A rover's wheel carrier has two side members with a gearmotor and a wheel bearing between them. This is the one whose outboard end is on the left when you look at its motor-side face. 800 a year.

Datum: the wheel axis at the pivots; x outboard, y up. The outer face lies 25 mm from the axis.
- Suspension links pivot on the outer face at (0, ±26), on M5 screws, with up to 200 N each.
- A shock stands on an M4 screw at (22, -30), which reaches 7.7 mm past the outer face. It pushes with 43 N, 13 mm outside that face.
- Two cross plates, 38 mm high, end in tongues 32 mm high with 2.5 mm corners: 5.4 mm thick at x = -3 and 14.4 mm at x = 36.5. Tongue ends lie 20.5 mm from the axis, with M3 threads at y = ±12. The joints must align both plates within 0.2 mm.
- A gearbox of 36 mm diameter lies inboard of x = -6. A turning flange begins at x = 49.5.

The outer face is 25 mm from the axis and the gearbox reaches 18, so a plate of 6 mm fits with 1 mm to spare. It is 6061-T6, because the pivots and the shock screw straight into it, M5 and M4 through the full thickness.

Alignment comes from two milled pockets, not from the screws. Each is 0.15 mm larger than its tongue, so the plates seat by hand and can't wander more than that. The pockets are 1.5 mm deep. Their floors are held at 4.5 mm from the outer face, so variation in plate thickness doesn't move the cross plates. Four 3.4 mm holes let the M3 screws draw the tongues home.

The outline follows the loads: a tall lobe round the two pivots, a waist 40 mm high to back the cross plates, and a foot out to the shock. It ends at x = 47, 2.5 mm short of the flange.

CAD program (build123d, mm):

```python
"""Mirrored cheek. In the finished part x points outboard and y down, so the shock's hole is at (22, 30); the motor-side face is z = 0, the outer face z = -6."""

from build123d import *

CLEAR = {2.5: 2.9, 3: 3.4, 4: 4.5, 5: 5.5, 6: 6.6}  # clearance holes, ISO 273
ARM_GAP = 52
CHEEK_T, POCKET_FLOOR, POCKET_PLAY = 6, 4.5, 0.15  # the floor is measured from the outer face, so that the plate's tolerance goes inward
TONGUE_L = 32
TONGUE_R = 2.5
TONGUE_STEP = 0.3
CHEEK_LOBE, CHEEK_END, SHOCK_FOOT = 8, 47, (22, -30)  # from the middle between the outer pivots
PLATE_H = 38
PLATE_SCREW = 12
MOTOR_FACE, MOTOR_PLATE_T, BEARING_FACE, BEARING_PLATE_T = -6, 6, 44, 15


def outline(*points):
    """A flat shape from its corners (x, y), or (x, y, radius) where they are round."""
    with BuildSketch() as flat:
        with BuildLine():
            Polyline(*[p[:2] for p in points], close=True)
        make_face()
        for x, y, radius in (p for p in points if len(p) == 3):
            fillet(flat.vertices().sort_by_distance((x, y, 0))[0], radius)
    return flat.sketch


CHEEK_POCKETS = ((MOTOR_FACE + MOTOR_PLATE_T / 2, MOTOR_PLATE_T), (BEARING_FACE - BEARING_PLATE_T / 2, BEARING_PLATE_T))  # each plate's middle and thickness
CHEEK_SCREWS = [(x, s * PLATE_SCREW) for x, _ in CHEEK_POCKETS for s in (1, -1)]
CHEEK_PIVOTS = [(0, ARM_GAP / 2), (0, -ARM_GAP / 2)]


def tongue(thick, play=0):
    """The outline of a plate's tongue, or with play that of its pocket."""
    with BuildSketch() as flat:
        RectangleRounded(thick - 2 * TONGUE_STEP + play, TONGUE_L + play, TONGUE_R + play / 2)
    return flat.sketch


def make_cheek():
    """The carrier's other side, before it is mirrored: x outward, y up, the pockets in its top face."""
    top, waist, foot = ARM_GAP / 2 + CHEEK_LOBE, PLATE_H / 2 + 1, SHOCK_FOOT[1] - 6
    with BuildPart() as cheek:
        with BuildSketch():
            add(outline((-CHEEK_LOBE, top, 7), (-CHEEK_LOBE, foot, 7), (SHOCK_FOOT[0] + 6, foot, 6), (SHOCK_FOOT[0] + 10, -waist, 5),
                        (CHEEK_END, -waist, 3), (CHEEK_END, waist, 3), (12, waist, 5), (6, top, 7)))
            for d, spots in ((5, CHEEK_PIVOTS), (4, [SHOCK_FOOT]), (CLEAR[3], CHEEK_SCREWS)):  # M5, M4, clearance
                with Locations(*spots):
                    Circle(d / 2, mode=Mode.SUBTRACT)
        extrude(amount=-CHEEK_T)
        with BuildSketch():
            for x, thick in CHEEK_POCKETS:
                with Locations((x, 0)):
                    add(tongue(thick, POCKET_PLAY))
        extrude(amount=POCKET_FLOOR - CHEEK_T, mode=Mode.SUBTRACT)
    return cheek.part


with BuildPart() as cheek:
    add(make_cheek())
    mirror(about=Plane.XZ, mode=Mode.REPLACE)

result = cheek.part
```
